- Purpose: a tube round the beam of a laser engraver, between the lens and the work, to shield against stray light and smoke.
- Datum: the underside of the heat sink, on the beam axis; z up.
- The sink has an M14 x 1 thread, 8.5 mm deep from z = 0.
- The laser module above is 12 mm across. Its lower rim should rest at z = 7.
- The head's case has a 16 mm opening on the same axis, down to z = -20.
- The focus is at about z = -59. Keep at least 15 mm free above it for uneven work.
- If work on the bed strikes the tip, it pushes sideways with up to 160 N. If the head is driven down, the tip takes 180 N upwards.
- Owners take it off by hand for cleaning.
- 10,000 a year.

A round part with one thread is a turning job: bar of 6061-T6, drilled, threaded and parted off in one chucking, then anodised black so that it swallows stray light.

The tube is 15 mm across, which leaves 0.5 mm all round in the case opening. It reaches 39 mm down, so it ends 20 mm above the focus. The 9 mm bore leaves a ring at the upper end on which the module's rim rests, at z = 7.

The stub carries 5 mm of M14 x 1 thread above a relief 2 mm wide and 12.5 mm across, so the shoulder can seat on the sink. The relief is the weakest section. With 160 N at the tip it sees 160 x 41 = 6,560 N mm on a section modulus of 140 mm³, or 47 MPa, far below yield. The upward push goes through the shoulder: 180 N on 23 mm² is 8 MPa.

The part in OpenSCAD (millimetres):

```openscad
// Lens hood.

$fn = 96;

HOOD_D = 15;
HOOD_L = 39;
HOOD_BORE = 9;
HOOD_THREAD = 14;  // M14 x 1
HOOD_STUB = 7;
HOOD_RELIEF = [12.5, 2];  // diameter, length
HOOD_CHAMFER = 0.7;

module lens_hood() {
    rotate_extrude()
        polygon([
            [HOOD_BORE / 2, -HOOD_L],
            [HOOD_D / 2, -HOOD_L],
            [HOOD_D / 2, 0],
            [HOOD_RELIEF[0] / 2, 0],
            [HOOD_RELIEF[0] / 2, HOOD_RELIEF[1]],
            [HOOD_THREAD / 2, HOOD_RELIEF[1]],
            [HOOD_THREAD / 2, HOOD_STUB - HOOD_CHAMFER],
            [HOOD_THREAD / 2 - HOOD_CHAMFER, HOOD_STUB],
            [HOOD_BORE / 2, HOOD_STUB]
        ]);
}

lens_hood();
```
